- A small function key on a toy robot's chest: the child presses it to hear numbers.
- It works in an oval opening, 8.7 × 4.9 mm, in a panel 1.8 mm thick whose surface leans back by about 17° towards the bottom and 9° towards the robot's side.
- On the opening's axis, about 6 mm behind the panel's back, is a flat rubber pad 5.4 mm across. It pushes the key outward and yields by 0.8 mm at 1.1 to 1.7 N.
- The key must still stand out of the panel when fully pressed, and must not come out of the front.
- It is dropped in from behind before the pad is fitted.
- Touched by children from three years up; dry indoor use.
- Quantity: 100,000 a year.

With 0.8 mm of travel, a cap 1.4 mm proud still shows 0.6 mm when it is down. The cap is an oval of 8.2 × 4.4 mm, which leaves 0.25 mm all round, and its face follows the panel's slope with a 0.3 mm edge radius.

A flange, 0.9 mm wider than the cap on every side, overlaps the panel by 0.65 mm and keeps the key in. Its front follows the panel's back, so the key rests evenly. Its own back is flat.

A round stem, 4 mm across at its foot, bridges the distance to the pad and lands inside the pad's 5.4 mm. Solid, the key would be over 4 mm thick and sink on its visible face. A 2 mm bore runs up the stem and into the cap, and leaves the stem a wall near 1 mm. Alone it would leave the cap's two ends (8.2 - 2) / 2 = 3.1 mm thick, three times the stem's wall, and they could still sink. So each end has a blind hole from the flange's back, 1 mm across and 2.7 mm from the axis, which leaves about 1.2 mm of wall towards the bore and 0.9 mm towards the cap's end. The bore and both holes end 1.8 mm under the sloping face. The holes start less than 0.2 mm outside the stem, too little steel to set a pin beside, so the mould's pins for them are cut in one piece with the steel round the stem. ABS, moulded in one family with other keys, gives the hard white surface.

The model, in CadQuery:

```python
"""Number key, where it stands in the robot: z is up and the face looks toward -y.
The opening's axis runs along y at x = -12.7, z = 90.6; the rubber pad's face is at y = -28.5."""

import math
import cadquery as cq

DRAFT = 0.7
TORSO_ROWS = [(64, 12, -15, 18, 2.4), (74, 20, -24.5, 27, 2.5), (83, 30, -32.5, 31, 2.6), (92, 38, -36.5, 32, 2.7), (102, 39.7, -38, 32, 2.9), (118, 39, -38.7, 32, 3), (133, 36.7, -38.2, 32, 3), (153, 34.8, -36, 31.5, 3.1)]
CROTCH_DOME, SHOULDER_DOME = 3.5, 10
PANEL_PROUD = 0.8
PANEL_T = 1.8
FUNCTION_KEY_PROUD = 1.4
BOARD_Y = -24.5
DOME_H = 4
KEY_FOOT = BOARD_Y - DOME_H
BORE = 2  # the bore of the stem
END_HOLE = (1, 2.7)  # relieves each end of a function key: diameter, and distance from the stem's axis


def tand(angle):
    return math.tan(math.radians(angle))


def section(z, half, face, n, slope, mid=1):
    """The outline of the torso's front half at height z, closed by a line at y = mid. n: 2 an ellipse, 3 full. The sides lean in from mid by slope, the draft."""
    high = face - mid
    lean = min(slope * abs(high), 0.6 * half)
    turns = [k * math.pi / 400 for k in range(401)]
    rise = [abs(math.sin(t)) ** (2 / n) if 0 < k < 400 else 0 for k, t in enumerate(turns)]
    fine = [((half - lean * r) * math.copysign(abs(math.cos(t)) ** (2 / n), math.cos(t)), mid + high * r) for t, r in zip(turns, rise)]
    run = [0]
    for a, b in zip(fine, fine[1:]):
        run.append(run[-1] + math.dist(a, b))
    points, i = [fine[0]], 0
    for k in range(1, 12):
        s = run[-1] * k / 12
        while run[i + 1] <= s:
            i += 1
        points.append([a + (b - a) * (s - run[i]) / (run[i + 1] - run[i]) for a, b in zip(fine[i], fine[i + 1])])
    points.append(fine[-1])
    ways = [cq.Vector(-lean, way * high, 0).normalized() * (run[-1] / 12) for way in (1, -1)]
    curve = cq.Edge.makeSpline([cq.Vector(*p, z) for p in points], tangents=ways, parameters=list(range(13)), scale=False)
    return cq.Wire.assembleEdges([curve, cq.Edge.makeLine(cq.Vector(-half, mid, z), cq.Vector(half, mid, z))])


def dome(row, depth):
    """Rows that close an end in a dome of that depth."""
    z, w, face, back, n = row
    return [(z + depth * (1 - math.sqrt(1 - f * f)), w * f, face * f, back * f, n) for f in (0.1, 0.2, 0.3, 0.4, 0.5, 0.6, 0.7, 0.8, 0.87, 0.93, 0.97, 0.99, 1)]


def even(rows):
    """Rows at even steps, on curves that pass through the given ones and never overshoot them."""
    steps = [math.hypot(b[0] - a[0], max(abs(v - u) for u, v in zip(a[1:4], b[1:4]))) for a, b in zip(rows, rows[1:])]
    rates = [[(v - u) / h for u, v in zip(a, b)] for a, b, h in zip(rows, rows[1:], steps)]
    slopes = [rates[0], *([2 * p * q / (p + q) if p * q > 0 else 0 for p, q in zip(a, b)] for a, b in zip(rates, rates[1:])), rates[-1]]
    out, count = [], min(max(round(sum(steps) / 5.5), 20), 28)
    for i in range(count):
        s, k = i * sum(steps) / (count - 1), 0
        while k < len(steps) - 1 and s > steps[k]:
            s, k = s - steps[k], k + 1
        t, h = s / steps[k], steps[k]
        out.append([(1 + 2 * t) * (1 - t) ** 2 * a + t * (1 - t) ** 2 * h * p + t * t * (3 - 2 * t) * b + t * t * (t - 1) * h * q for a, b, p, q in zip(rows[k], rows[k + 1], slopes[k], slopes[k + 1])])
    return out


def torso_skin(wall, draft=1.5):
    """The front half of the torso as a smooth solid, set in by wall."""
    laid = []
    for k, (z, w, face, back, n) in enumerate(TORSO_ROWS):
        a, b = TORSO_ROWS[max(k - 1, 0)], TORSO_ROWS[min(k + 1, len(TORSO_ROWS) - 1)]
        inset = [wall * math.hypot(1, (b[i] - a[i]) / (b[0] - a[0])) for i in (1, 2, 3)]
        laid.append((z, w - inset[0], face + inset[1], back - inset[2], n))
    for way, depth in ((1, CROTCH_DOME), (-1, SHOULDER_DOME)):
        first, *rest = laid[::way]
        first = (first[0] + way * wall, *first[1:])
        laid = (dome(first, way * (depth - wall)) + rest)[::way]
    laid = even(laid)
    wires = []
    for k, (z, w, face, _, n) in enumerate(laid):
        a, b = laid[max(k - 1, 0)], laid[min(k + 1, len(laid) - 1)]
        steep = min(math.hypot(1, abs(b[1] - a[1]) / (b[0] - a[0])), 4)
        wires.append(section(z, w, face, n, tand(draft) * steep))
    return cq.Solid.makeLoft(wires)


def skin_y(skin, x, z):
    """Where that skin lies, seen from the front."""
    line = cq.Edge.makeLine(cq.Vector(x, -60, z), cq.Vector(x, 0, z))
    return min(v.Y for v in line.intersect(skin).Vertices())


def rod(x, z, y0, y1, d0, d1):
    """A cone along y from y0 to y1."""
    way = math.copysign(1, y1 - y0)
    return cq.Workplane(obj=cq.Solid.makeCone(d0 / 2, d1 / 2, abs(y1 - y0), cq.Vector(x, y0, z), cq.Vector(0, way, 0)))


def post(x, z, root, tip, d):
    """A drafted boss, d across at its tip."""
    return rod(x, z, root, tip, d + 2 * tand(DRAFT) * abs(tip - root), d)


def hole(x, z, mouth, floor, d):
    """A cored hole, d across at its mouth."""
    return rod(x, z, mouth, floor, d, d - 2 * tand(0.55) * abs(floor - mouth))


def oval(work, extra, a=4.1, b=2.2):
    """An oval of four arcs with half axes a across and b high, grown by extra."""
    diagonal = math.hypot(a, b)
    tip_r = (diagonal - a + b) / 2 * diagonal / a
    u = a - tip_r + (tip_r + extra) * b / diagonal
    v = (tip_r + extra) * a / diagonal
    return (
        work.moveTo(u, -v)
        .threePointArc((a + extra, 0), (u, v))
        .threePointArc((0, b + extra), (-u, v))
        .threePointArc((-a - extra, 0), (-u, -v))
        .threePointArc((0, -b - extra), (u, -v))
        .close()
    )


def prism(x, y, z, extra, depth, taper):
    """The key's oval, drawn out from y toward the face by depth; the taper narrows it."""
    root = oval(cq.Workplane("XZ", origin=(x, y, z)), extra)
    return oval(root.workplane(offset=depth), extra - depth * tand(taper)).loft(ruled=True)


x, z = -12.7, 90.6
back = -31.0  # the level of the flange's flat back
proud = PANEL_PROUD + FUNCTION_KEY_PROUD
face_skin = torso_skin(-proud)

brim = prism(x, back, z, 0.9, 10, 0.6).intersect(cq.Workplane(obj=torso_skin(PANEL_T - PANEL_PROUD + 0.03)))

cap = (
    prism(x, back, z, 0, 14, 0.55)
    .intersect(cq.Workplane(obj=face_skin))
    .faces("<Y").edges().fillet(0.3)
    .union(brim)
)

roof = skin_y(face_skin, x, z) + 1.8
cap = cap.union(post(x, z, back, KEY_FOOT, BORE + 2)).cut(hole(x, z, KEY_FOOT, roof, BORE))

d, out = END_HOLE
for u in (-out, out):
    cap = cap.cut(hole(x + u, z, back, skin_y(face_skin, x + u, z) + 1.8, d))

result = cap
```
